We need a removable closure for the far end of a slide bed, opposite the knob, in a manual micropositioner that is used in clean-room air and wiped with isopropanol. From the bed's centreline and top face, two guide ways reach 18.8 mm to each side and 8.6 mm up, and stop 0.5 mm short of the bed's end; between them runs an open channel for the screw drive, through which a fitter's key must reach the screw's tip once the closure is off. The bed's end face has two M2.5 threads, 10.2 mm to each side and 1.7 mm below the top, for button heads 4.7 mm across; there is no load, and 600 are needed a year.

A flat plate does this job: 0.91 mm DC01 steel, laser-cut and blackened, with no bends and no tooling.

It is 37.6 mm wide and its upper edge is 8.6 mm above the bed, so it covers the ends of both ways and the channel between them without standing out past the ways. Because the ways stop 0.5 mm short, the plate lies flat on the bed alone and can't rock on a way's end.

The threads lie below the bed's top, so the plate has to hang down past them. It drops 4.4 mm, which puts its lower edge 2.7 mm under the hole centres. A 4.7 mm head needs 2.35 mm, so it bears fully on the sheet. The two holes are 2.9 mm, with 0.2 mm of float round each screw. Undoing these two screws opens the channel for the key.

CAD program (CadQuery, mm):

```python
"""Bed end plate."""

import cadquery as cq

GAP = 0.6  # between a bed and its carriage; the inner ways stand on a pad of this height
BED_PLATE_T, BED_PLATE_DROP = 0.91, 4.4
BLOCK_SCREW_PITCH = 20.4
SCREWS = {2: (0.4, 2.4, 4.2, 3.8, 1.5), 2.5: (0.45, 2.9, 5, 4.5, 2), 3: (0.5, 3.4, 6, 5.5, 2.5), 4: (0.7, 4.5, 7.5, 7, 3)}
SIDES = (-1, 1)

WAY_FACE = 18.8  # the grooved face of the inner ways
WAY_H = 8
BLOCK_SCREW = (BLOCK_SCREW_PITCH / 2, -1.7)
WAY_TOP = GAP + WAY_H


def pair(across, up):
    return [(side * across, up) for side in SIDES]


result = (
    cq.Workplane("XY")
    .move(0, (WAY_TOP - BED_PLATE_DROP) / 2)
    .rect(2 * WAY_FACE, WAY_TOP + BED_PLATE_DROP)
    .extrude(BED_PLATE_T)
    .cut(
        cq.Workplane("XY")
        .pushPoints(pair(*BLOCK_SCREW))
        .circle(SCREWS[2.5][1] / 2)
        .extrude(BED_PLATE_T)
    )
)
```
